Design the turning ring of a ball slewing ring that carries a table. Measured up from its underside, the table's flat flange lies at 52 mm, with a 330 mm centring rim 10 mm deep and eighteen M14 bolts on 298 mm. Two rows of 12 mm balls, 52 in each, run inside it on a 250 mm circle at 11 and 31 mm, and the fixed ring's wall is at radius 124.5 mm. An upper seal's foot needs a groove 3 mm wide and 5 mm deep at 46.5 mm; a lower seal's lip rubs on the underside out to radius 133 mm. Two M10x1 grease nipples, 10.5 mm tall above the thread, must feed both rows without passing the 330 mm face, and take a 15 mm coupler. Peak loads are 250 kN down, or 90 kN with 14 kN m and 40 kN sideways; axial play stays within 0.15 mm. Yearly need: 1,000.

Weight, lift and tilt all pass through the tracks, so both are pointed arches of 6.35 mm arcs that touch each ball 45 degrees above and below its middle. The ring is turned from a rolled 42CrMo4 forging. Only the tracks are induction hardened and ground, which keeps the 7.9 mm rib between them tough inside.

The nipples sit in recesses 21 mm across and 13 mm deep. Their tips stay 2.5 mm inside the rim, and the coupler has 3 mm all round. The recesses lie midway between bolt holes, at 21 mm height. From each, a 3 mm drilling comes out between the rows, so either port greases both.

The hardening coil leaves a soft stretch in each track. I put one at each port, on opposite sides, so the ports show the fitter where they are. Each is hollowed 0.3 mm deep, and balls cross it unloaded. The bolt holes are 16 mm, straight through.

The part in CadQuery (millimetres):

```python
"""Outer ring."""

import math
import cadquery as cq

OUTSIDE_D = 330
RING_H, STEP = 52, 10                    # the outer ring stands STEP higher than the inner
PITCH_R, GAP = 125, 1                    # ball circle and gap between the rings
INNER_R = PITCH_R - GAP / 2
MIDDLE = (RING_H + STEP) / 2
EDGE, BREAK = 1.5, 0.5                   # chamfers: free edges, and edges under a seal
BOLTS, BOLT_D, BOLT_CHAMFER = 18, 16, 1  # flanges for M14 bolts
OUTER_PCD = 298
HALF_PITCH = 180 / BOLTS                 # ports lie midway between bolt holes
ROW_PITCH = 20
ROWS = {"lower": MIDDLE - ROW_PITCH / 2, "upper": MIDDLE + ROW_PITCH / 2}
TRACK_R, ARCH = 6.35, 0.24               # arc centres lie ARCH off both ways: 45 degree contact, 0.06 axial play
FURROW_R, FURROW_AT = 1.5, 5.1           # grease furrow at the point of the arch
SOFT_AT = {"lower": 0, "upper": 180}
RELIEF = 0.3                             # each gap is ground hollow, so that balls cross it unloaded
RELIEF_R = 100                           # the hollow's arc: 36 long, it runs out into the hard track at 2 degrees
GROOVE_AT, GROOVE_W, GROOVE_DEPTH = 4.5, 3, 5    # up from the inner ring's top, which the upper seal's lip rubs on
PORTS = 2                                # the second one lies opposite
RECESS_D, RECESS_CHAMFER, RECESS_DEPTH = 21, 0.5, 13     # the nipple is just sunk, and a coupler can be tilted off
NIPPLE_D = 10
NIPPLE_PITCH = 1
PORT_THREAD, PORT_DRILL, PASSAGE_D = 8, 11, 3


def arches(r, angle):
    """The pointed arches round one ball, revolved at radius r."""
    tip = math.sqrt(TRACK_R**2 - ARCH**2) - ARCH
    mid = TRACK_R / math.sqrt(2) - ARCH
    return (
        cq.Workplane("XZ", origin=(r, 0, 0))
        .moveTo(tip, 0)
        .threePointArc((mid, mid), (0, tip))
        .threePointArc((-mid, mid), (-tip, 0))
        .threePointArc((-mid, -mid), (0, -tip))
        .threePointArc((mid, -mid), (tip, 0))
        .close()
        .revolve(angle, (-r, 0, 0), (-r, 1, 0))
    )


def relief():
    """The hollow over a soft gap that lies on +x."""
    return (
        arches(RELIEF_R, 30)
        .rotate((0, 0, 0), (0, 0, 1), -15)
        .translate((PITCH_R + RELIEF - RELIEF_R, 0, 0))
    )


# ring blank with its seal groove
wall_r = PITCH_R + GAP / 2
free_r = OUTSIDE_D / 2
groove_z = RING_H - STEP + GROOVE_AT
ring = (
    cq.Workplane("XZ")
    .polyline([
        (wall_r + BREAK, 0),
        (free_r - EDGE, 0),
        (free_r, EDGE),
        (free_r, RING_H - EDGE),
        (free_r - EDGE, RING_H),
        (wall_r + EDGE, RING_H),
        (wall_r, RING_H - EDGE),
        (wall_r, groove_z + GROOVE_W / 2),
        (wall_r + GROOVE_DEPTH, groove_z + GROOVE_W / 2),
        (wall_r + GROOVE_DEPTH, groove_z - GROOVE_W / 2),
        (wall_r, groove_z - GROOVE_W / 2),
        (wall_r, BREAK),
    ])
    .close()
    .revolve(360, (0, 0, 0), (0, 1, 0))
)

# tracks, each with a furrow
track = arches(PITCH_R, 360)
furrow = (
    cq.Workplane("XZ")
    .moveTo(PITCH_R + FURROW_AT, 0)
    .circle(FURROW_R)
    .revolve(360, (0, 0, 0), (0, 1, 0))
)
for z in ROWS.values():
    ring = ring.cut(track.translate((0, 0, z - STEP)))
    ring = ring.cut(furrow.translate((0, 0, z - STEP)))

# hollows over the soft gaps
for row, z in ROWS.items():
    hollow = relief().rotate((0, 0, 0), (0, 0, 1), SOFT_AT[row])
    ring = ring.cut(hollow.translate((0, 0, z - STEP)))

# bolt holes, chamfered at both ends
for face in (">Z", "<Z"):
    ring = (
        ring.faces(face)
        .workplane(origin=(0, 0, 0))
        .polarArray(OUTER_PCD / 2, HALF_PITCH, 360, BOLTS)
        .cskHole(BOLT_D, BOLT_D + 2 * BOLT_CHAMFER, 90)
    )

# grease ports: recess, nipple thread, tapping drill and passage
recess_r = RECESS_D / 2
drill_r = (NIPPLE_D - NIPPLE_PITCH) / 2
recess_end = free_r - RECESS_DEPTH
port = (
    cq.Workplane("XY", origin=(0, 0, MIDDLE - STEP))
    .polyline([
        (free_r + 1, 0),
        (free_r + 1, recess_r + RECESS_CHAMFER + 1),
        (free_r - RECESS_CHAMFER, recess_r),
        (recess_end, recess_r),
        (recess_end, NIPPLE_D / 2),
        (recess_end - PORT_THREAD, NIPPLE_D / 2),
        (recess_end - PORT_THREAD, drill_r),
        (recess_end - PORT_DRILL, drill_r),
        (recess_end - PORT_DRILL, PASSAGE_D / 2),
        (INNER_R, PASSAGE_D / 2),
        (INNER_R, 0),
    ])
    .close()
    .revolve(360, (0, 0, 0), (1, 0, 0))
)
for k in range(PORTS):
    ring = ring.cut(port.rotate((0, 0, 0), (0, 0, 1), k * 360 / PORTS))

result = ring
```
